Two jaw slides run along y in this part, above and below its middle plane, with rails 4.47 mm high centred 6.75 mm from that plane and backs at x 10.97, x being measured rearward from the gripper's front face. It carries two 3 mm shafts at x 3, y ±14.5, with 4.5 mm rollers, and lets a 6 mm high yoke move along x in the middle, while at one end of each rail a dog behind x 7.1 and beyond 12.4 mm from the centre reaches in to a 2 mm lever that swings to x 12.6. The body offers a slot 21 mm high and 42 mm long, floor at x 12.2 with two M2 threads in the middle plane at y ±9.8 and, beyond y ±11.9, pockets 15 mm high and 5.5 mm deep for the levers' eyes, with an 8.6 mm boss up to x 9.4 and on it a loose bush, its 8.4 mm flange ending at x 8.6, to be kept in; a slide presses up to 120 N rearward and 48 N sideways at the mouth, and 1,000 are made yearly.

Steel rails slide here under as much as 120 N, so the part is 420 stainless, milled from back and front, hardened to 52 HRC and ground in the channels and shaft holes. Channels 4.5 mm wide with their floor at x 11 leave 0.03 mm of play.

Between them a 6.2 mm slot guides the yoke and keeps it from turning. That leaves inner walls of 1.4 mm. With 48 N at the mouth, 10 mm above a root that the saddle and a gate leave in two parts, 7.5 and 16 mm long, they see some 60 MPa, or 200 MPa if the shorter part takes it all.

Nests 4.7 mm wide hold the rollers until the shafts come. The shafts bear in 3.02 mm holes in the outer walls. An 8.7 mm saddle across the back fits over the boss, and its front edge stands 0.05 mm from the bush's flange, so the bush can't leave. A gate at each end lets one dog and one lever eye through.

CAD program (FreeCAD, mm):

```python
"""Guide. Each slide runs between two ground walls, the channel's floor and two rollers, whose shafts bear in the outer walls."""

import FreeCAD as App
import Part
from FreeCAD import Vector

M2_CLEAR = 2.4
LEAD_IN = 0.3
SLIP = 0.02  # a shaft's hole is this much over the shaft
SLOT_DEPTH = 12.2
POCKET_Y = 11.9
SHAFT_X, SHAFT_Y, SHAFT_D = 3, 14.5, 3
GUIDE_SCREW_Y = 9.8
GUIDE_X, GUIDE_FLOOR, GUIDE_W, GUIDE_H = 0.6, 11, 40.6, 20.9
CHANNEL_LOW, CHANNEL_HIGH, YOKE_SLOT, GUIDE_ROOT = 4.5, 9, 6.2, 0.2
CHANNEL_Z, CHANNEL_W = (CHANNEL_LOW + CHANNEL_HIGH) / 2, CHANNEL_HIGH - CHANNEL_LOW
NEST_W, NEST_FLOOR = 4.7, 5.35  # in the inner walls: a roller lies there until its shaft comes
SADDLE_X, SADDLE_W = 8.55, 8.7  # across its back: fits over the boss and shuts the rod's bush in
GATE_X, GATE_LOW, GATE_HIGH, GATE_R = 6.95, -2.4, 5.2, 1.6  # at each end, for a slide's dog and a lever's eye
HUB_MOUTH = 3.5
SIDES = (-1, 1)
X, Z = Vector(1, 0, 0), Vector(0, 0, 1)


def near(a, b):
    return abs(a - b) < 1e-4


def rounded_box(length, width, height, corner, along, radius):
    """A box whose four edges parallel to along are rounded."""
    box = Part.makeBox(length, width, height, corner)
    return box.makeFillet(radius, [e for e in box.Edges if abs(e.tangentAt(e.FirstParameter).dot(along)) > 0.9])


gate = rounded_box(SLOT_DEPTH, GUIDE_W / 2, GATE_HIGH - GATE_LOW, Vector(GATE_X, -POCKET_Y - GUIDE_W / 2, GATE_LOW), X, GATE_R)
gate = gate.makeFillet(GUIDE_ROOT, [e for e in gate.Edges if near(e.CenterOfMass.x, GATE_X)])

guide = Part.makeBox(SLOT_DEPTH - GUIDE_X, GUIDE_W, GUIDE_H, Vector(GUIDE_X, -GUIDE_W / 2, -GUIDE_H / 2))
for z, width in ((-CHANNEL_Z, CHANNEL_W), (0, YOKE_SLOT), (CHANNEL_Z, CHANNEL_W)):
    guide = guide.cut(Part.makeBox(GUIDE_FLOOR - GUIDE_X, GUIDE_W, width, Vector(GUIDE_X, -GUIDE_W / 2, z - width / 2)))
guide = guide.removeSplitter()
roots = [e for e in guide.Edges if near(e.CenterOfMass.y, 0) and near(e.CenterOfMass.x, GUIDE_FLOOR)]
guide = guide.makeFillet(GUIDE_ROOT, roots)
corners = []
for edge in guide.Edges:
    centre = edge.CenterOfMass
    if near(centre.y, 0):
        inner_front = near(centre.x, GUIDE_X) and not near(abs(centre.z), GUIDE_H / 2)
        if inner_front or near(centre.x, SLOT_DEPTH):
            corners.append(edge)
guide = guide.makeChamfer(LEAD_IN, corners)

# Nests for the rollers, the saddle for the boss, and a gate at each end
for side in SIDES:
    corner = Vector(-NEST_FLOOR, side * SHAFT_Y - NEST_W / 2, -CHANNEL_Z)
    guide = guide.cut(rounded_box(2 * NEST_FLOOR, NEST_W, 2 * CHANNEL_Z, corner, Z, GUIDE_ROOT))
half = [
    (SADDLE_X, SADDLE_W / 2),
    (SLOT_DEPTH - LEAD_IN, SADDLE_W / 2),
    (SLOT_DEPTH + LEAD_IN, SADDLE_W / 2 + 2 * LEAD_IN),
]
points = [Vector(x, y, -GUIDE_H) for x, y in half] + [Vector(x, -y, -GUIDE_H) for x, y in reversed(half)]
saddle = Part.Face(Part.makePolygon(points + points[:1])).extrude(Vector(0, 0, 2 * GUIDE_H))
saddle = saddle.makeFillet(
    GUIDE_ROOT, [e for e in saddle.Edges if near(e.CenterOfMass.x, SADDLE_X) and near(e.CenterOfMass.z, 0)]
)
guide = guide.cut(saddle)
for angle in (0, 180):
    guide = guide.cut(gate.rotated(Vector(0, 0, 0), X, angle))

for side in SIDES:
    guide = guide.cut(Part.makeCylinder((SHAFT_D + SLIP) / 2, 2 * GUIDE_H, Vector(SHAFT_X, side * SHAFT_Y, -GUIDE_H)))
    for wall in SIDES:
        mouth = Vector(SHAFT_X, side * SHAFT_Y, wall * GUIDE_H / 2)
        guide = guide.cut(Part.makeCone(HUB_MOUTH / 2, 0, HUB_MOUTH / 2, mouth, Vector(0, 0, -wall)))
    guide = guide.cut(Part.makeCylinder(M2_CLEAR / 2, 2 * SLOT_DEPTH, Vector(0, side * GUIDE_SCREW_Y, 0), X))

result = guide.removeSplitter()
Part.show(result)
```
